At each corner of a cargo bed, one pin holds the end gate and the drop side together. It sits on the drop side's end upright and passes through a tab on the gate; a spring clip keeps the tab on.

Measure from the upright's face, a 25 mm square tube with 1.2 mm walls. The tab is 4 mm thick, its near face is 26 mm out, and its hole is 14 mm. The clip is bent from 3.5 mm wire for a 10 mm pin, and its straight leg drops in from above.

Cargo leaning on the side pushes the pin sideways with up to 0.9 kN at the tab. People work it with gloves on, in the dark. Four to a vehicle makes 400 a year.

The pin needs two diameters: a stout foot that the tab can stop against, and a 10 mm end for the clip. I turn it from 18 mm mild steel bar.

The foot is 18 mm thick and 26 mm long, so the tab rests on its shoulder. It also spreads the load over most of the upright's thin face. The push of 0.9 kN at 28 mm makes 25 Nm at the weld, or 44 MPa in the foot.

The 10 mm end goes on to 43 mm. It has 2 mm of play all round in the tab's hole, so gate and side needn't line up exactly, and its tip is tapered over 3 mm to find the hole in the dark.

A 4 mm cross hole stands upright at 33 mm. The clip's wire then sits 1.25 mm beyond the tab: close, but free to drop in.

The model, in OpenSCAD:

```openscad
// Latch pin.

$fn = 96;

GATE_ANGLE_H = 25;
SIDE_Y = 9;
GATE_Y = -46;
GATE_BACK = GATE_Y + GATE_ANGLE_H;
LATCH_D = 10;
TAB_T = 4;
CLIP_Y = GATE_BACK - 3;

collar = SIDE_Y - GATE_BACK - TAB_T;
r = LATCH_D / 2;
end = SIDE_Y - CLIP_Y + 10;
eps = 0.1;

module pin() {
    difference() {
        rotate_extrude()
            polygon([
                [0, 0], [9, 0], [9, collar], [r, collar],
                [r, end - 3], [r - 2, end], [0, end]
            ]);
        translate([0, 0, SIDE_Y - CLIP_Y])
            rotate([90, 0, 0])
                cylinder(r = 2, h = 2 * (r + eps), center = true);
    }
}

pin();
```
